The oil separator of our screw compressor has a welded steel vessel and a removable aluminium head. This part is the vessel's upper end, on which the head is bolted and sealed. Measure from the centre of the joint face. The vessel's wall, 219 mm outside and 211 mm inside, ends 22 mm below it. The head is flat and 224 mm across. It has six 11 mm holes at a radius of 98 mm, evenly spaced, and its M10 bolts reach 14 mm below the face. Two tubes hang from the head into the vessel and must pass: one of 70 mm in the middle, and one of 13.5 mm whose axis is 59.5 mm from the centre. Inside are air and hot oil at up to 10 bar and 105 °C. The head comes off for repairs, so the joint must seal again afterwards. We need 400 a year.

A ring is plasma-cut from S235 plate, which welds well to the vessel, and then turned. It is 224 mm across like the head. A step lets it rest on the wall's edge, with a 210.4 mm spigot reaching 4 mm inside to centre it. The 140 mm bore passes the outer tube with 3.8 mm to spare.

An O-ring sits in a groove 3.9 mm wide and 2.25 deep, so the joint can be opened and sealed again. Over the groove's outer edge, 157 mm, 10 bar lifts the head with 1.0 × π/4 × 157² = 19.4 kN, or 3.2 kN a bolt.

The six M10 threads are 16 mm deep and blind. They lie outside the O-ring but above the vessel's inside, so through holes would leak past the seal. The flange is 26 mm thick there, which leaves about 5 mm under the drill's point. Groove and threads are cut after welding, because the heat would pull them out of true.

The model, in CadQuery:

```python
"""Separator flange."""

import math
import cadquery as cq

DRILL_POINT = 140
GROOVE_WIDTH = 1.3
GROOVE_DEPTH = 0.75
SEP_D = 219
SEP_WALL = 4
SEP_FLANGE_D = 224
SEP_BOLT_R = 98
SEP_RING_T, SEP_SPIGOT_L = 26, 4  # the flange closes the shell; its bolt holes are blind
SEP_BORE = 140
SEP_SEAL_D = 153

# M10 bolt holes: thread diameter and length, core diameter and depth
THREAD_D, THREAD_L = 10, 16
CORE_D, CORE_L = 8.5, 19
SEAL_CORD = 3

# Flange with its spigot and bore
flange = (
    cq.Workplane("XY")
    .circle(SEP_FLANGE_D / 2)
    .extrude(SEP_SPIGOT_L - SEP_RING_T)
    .union(cq.Workplane("XY").circle((SEP_D - 2 * SEP_WALL - 0.6) / 2).extrude(-SEP_RING_T))
    .cut(cq.Workplane("XY").circle(SEP_BORE / 2).extrude(-SEP_RING_T))
)

# Tapped holes, ending in the drill's point
point = CORE_D / 2 / math.tan(math.radians(DRILL_POINT / 2))
tapped_hole = (
    cq.Workplane("XZ")
    .polyline([
        (0, 0),
        (THREAD_D / 2, 0),
        (THREAD_D / 2, -THREAD_L),
        (CORE_D / 2, -THREAD_L),
        (CORE_D / 2, -CORE_L),
        (0, -CORE_L - point),
    ])
    .close()
    .revolve(360, (0, 0, 0), (0, 1, 0))
    .val()
)
bolt_holes = (
    cq.Workplane("XY")
    .polarArray(SEP_BOLT_R, 0, 360, 6)
    .eachpoint(lambda loc: tapped_hole.moved(loc))
)
flange = flange.cut(bolt_holes)

# An O-ring's groove in the face, on both sides of the seal diameter
half = GROOVE_WIDTH * SEAL_CORD / 2
groove = (
    cq.Workplane("XY")
    .circle(SEP_SEAL_D / 2 + half)
    .circle(SEP_SEAL_D / 2 - half)
    .extrude(-GROOVE_DEPTH * SEAL_CORD)
)

result = flange.cut(groove)
```
